Four whip antennas hang under a satellite's deck and lean outward, 30 degrees from the deck's normal. Each needs a holder.

- The whip is a rod 18 mm across and 200 mm long, 70 g, on an M10 stem 22 mm long with a thin nut.
- The holder is screwed to the deck's underside at two M5 threads, 40 mm apart.
- The whip's cable plug goes on from above, along the stem, through a hole in the deck. That hole is 52 mm clear, and its centre lies 105 mm inboard of the line through the threads. The deck is 25 mm thick.
- First mode above 100 Hz, taking the whip as stiff.
- The stem's outer shell is earthed through the holder.

Four are made for each satellite, and one satellite a year.

A sheet bent once is enough: a foot on the deck, and a leaf that rises from it at 30 degrees with the whip square to it. It is 5052, which bends well, cut by laser and gold plated so that the earth contact stays good.

The 10.5 mm hole is 55 mm up the leaf. From there the stem's line meets the deck 63 mm inboard of the bend and passes its thickness near the middle of the cable hole, so the plug goes straight on.

Stiffness sets the thickness. From screws to hole the sheet is 85 mm long and 60 mm wide. At 5 mm it gives 515 N m/rad, and the whip's inertia about its foot is 0.07 x 0.2²/3 = 0.00093 kg m². That foot itself swings about the middle of the strip, 42 mm away, which adds 0.00013 kg m². The sheet's own mass adds 0.00008 kg m², most of it from the leaf's end beyond the hole. Together that makes about 107 Hz. At 4 mm it would be about 77 Hz. The bend has an inside radius of 7.5 mm, and the leaf's end is rounded.

The model, in CadQuery:

```python
"""Slant bracket, drawn upside down: z = 0 is the deck's underside, +z points down from it, and +x points inboard."""

import math
import cadquery as cq

CLEAR = {3: 3.4, 4: 4.5, 5: 5.5, 6: 6.6, 8: 9, 10: 10.5}
BEND_RADIUS = 1.5
SHEET_T = 5
SLANT_W, SLANT_FOOT, SLANT_HOLE, SLANT_SCREW, SLANT = 60, 45, 55, (30, 20), 30


def sin(degrees):
    return math.sin(math.radians(degrees))


def cos(degrees):
    return math.cos(math.radians(degrees))


def polar(r, azimuth):
    return r * cos(azimuth), r * sin(azimuth)


def mount(thickness, foot, width, lean, reach, beyond, hole, screws):
    """A sheet bracket: its foot lies on z = 0 toward -x, and its leaf rises from the origin at the angle lean.

    All bends have an inside radius of BEND_RADIUS thicknesses.
    """
    x, z = polar(reach + beyond, lean)
    mitre = -thickness * math.tan(math.radians(lean / 2))
    bracket = (
        cq.Workplane("XZ")
        .polyline([
            (-foot, 0),
            (0, 0),
            (x, z),
            (x - thickness * sin(lean), z + thickness * cos(lean)),
            (mitre, thickness),
            (-foot, thickness),
        ])
        .close()
        .extrude(width / 2, both=True)
        .edges(cq.selectors.NearestToPointSelector((0, 0, 0)))
        .fillet(thickness * (BEND_RADIUS + 1))
        .edges(cq.selectors.NearestToPointSelector((mitre, 0, thickness)))
        .fillet(thickness * BEND_RADIUS)
    )

    leaf = cq.Plane(
        origin=(reach * cos(lean), 0, reach * sin(lean)),
        xDir=(cos(lean), 0, sin(lean)),
        normal=(sin(lean), 0, -cos(lean)),
    )
    middle = beyond - width / 2
    end = (
        cq.Workplane(leaf)
        .moveTo(middle, width / 2)
        .threePointArc((beyond, 0), (middle, -width / 2))
        .lineTo(middle, -width)
        .lineTo(middle + width, -width)
        .lineTo(middle + width, width)
        .lineTo(middle, width)
        .close()
        .extrude(-thickness)
    )
    leaf_hole = cq.Workplane(leaf).circle(hole / 2).extrude(-thickness)
    foot_holes = cq.Workplane("XY").pushPoints(screws).circle(CLEAR[5] / 2).extrude(thickness)
    return bracket.cut(end).cut(leaf_hole).cut(foot_holes)


def screw_rows(*rows):
    return [(-x, side * y) for x, y in rows for side in (-1, 1)]


SLANT_MOUNT = dict(thickness=SHEET_T, foot=SLANT_FOOT, width=SLANT_W, lean=SLANT, reach=SLANT_HOLE, beyond=SLANT_W / 2, hole=CLEAR[10], screws=screw_rows(SLANT_SCREW))

result = mount(**SLANT_MOUNT)
```
